The hub of each drone propeller ends in an open, slotted spigot that looks unfinished and can snag hair. Please design a cap for it that stands out on a black craft. It is pushed on by thumb, without tools, and must stay on at 7,800 rpm.

Datum: the hub's flat shoulder, 10.5 mm across, z up the rotor axis. The spigot is 6.4 mm in diameter at the shoulder, narrows by 0.8° a side and is 6.8 mm high. Four slits, 1 mm wide and 90° apart, divide it into springy polypropylene fingers. A groove 0.2 mm deep runs round them at z 4.5. The blade roots leave a free circle of 11.6 mm, and there are 25 mm of free height.

Annual need: 240,000.

A rounded cone closes the hub and gives hair nothing to catch on. It is 11.2 mm across, 0.2 mm clear of the blade roots all round, and 11.2 mm high. ABS takes paint well, so the cap is injection moulded and sprayed silver outside.

The bore follows the spigot's taper with 0.03 mm of clearance a side, which keeps the cap centred at speed. A chamfer at its mouth helps it start.

Six low ribs hold it. Each has a round start, reaches its full 0.25 mm into the bore at z 4.5 and runs on up to the roof. With ribs every 60° and slits every 90°, at most two ribs can fall into a slit, so at least four always hold, however the cap is turned. Small pips that settle in the groove would hold too, but they would lock the cap on its steel core pin. To push it off, the bore would have to stretch by 0.25 mm on a radius of 3.17 mm, or 8%. ABS yields at 2 to 3%, and the wall there is nearly 2 mm thick, so the pips would be crushed or torn. The ribs' crests lean in by 0.8° like the bore, from 2.92 mm off the axis at z 4.5 to 2.88 mm at the roof, so nothing locks on the pin, and no slides are needed. The ribs keep the fingers pressed in by about 0.2 mm, and hold by friction instead of in the groove. The holding force is to be tested, also after a spell in the heat, as polypropylene relaxes under load.

The part in build123d (millimetres):

```python
"""Spinner."""

import math
from build123d import *

RIB_DRAFT = 0.8  # ribs, bosses and holes
SPIGOT_D = 6.4
SPIGOT_H = 6.8
RIBS, RIB_Z, GRIP, RIB_R, SPINNER_PLAY = 6, 4.5, 0.22, 1.2, 0.03  # the spinner slides on, and its ribs press the fingers in by the grip
SPINNER = [(5.6, 0), (5.35, 3), (4.5, 6.4), (3.1, 9.2), (1.7, 10.7), (0, 11.2)]  # radius, height


def block(x0, x1, y0, y1, z0, z1):
    return Solid.make_box(x1 - x0, y1 - y0, z1 - z0, Plane((x0, y0, z0)))


def spigot(height):
    """Radius of the slow taper that the spinner is pushed onto."""
    return SPIGOT_D / 2 - height * math.tan(math.radians(RIB_DRAFT))


bore = lambda height: spigot(height) + SPINNER_PLAY
with BuildPart() as spinner:
    with BuildSketch(Plane.XZ):
        with BuildLine():
            outside = Spline(SPINNER, tangents=((-0.03, 1), (-1, 0)))
            inside = Spline((bore(SPIGOT_H) - 0.2, SPIGOT_H + 0.1), (2, 8.7), (0, SPINNER[-1][1] - 1.2), tangents=((-0.4, 1), (-1, 0)))
            Polyline(outside @ 0, (bore(0) + 0.2, 0), (bore(0.3), 0.3), (bore(SPIGOT_H), SPIGOT_H - 0.1), inside @ 0)
            Line(inside @ 1, outside @ 1)
        make_face()
    revolve()
    rise = SPIGOT_H + 0.4 - RIB_Z  # from their round starts the ribs run on into the roof, so that nothing locks on the core pin
    with Locations((0, 0, RIB_Z)), PolarLocations(spigot(RIB_Z) - GRIP + RIB_R, RIBS, 15):
        add([Solid.make_sphere(RIB_R) & block(-2 * RIB_R, -RIB_R / 2, -2 * RIB_R, 2 * RIB_R, -2 * RIB_R, 0),
             Solid.make_cone(RIB_R, RIB_R + rise * math.tan(math.radians(RIB_DRAFT)), rise) & block(-2 * RIB_R, -RIB_R / 2, -2 * RIB_R, 2 * RIB_R, -1, rise + 1)])

result = spinner.part
```
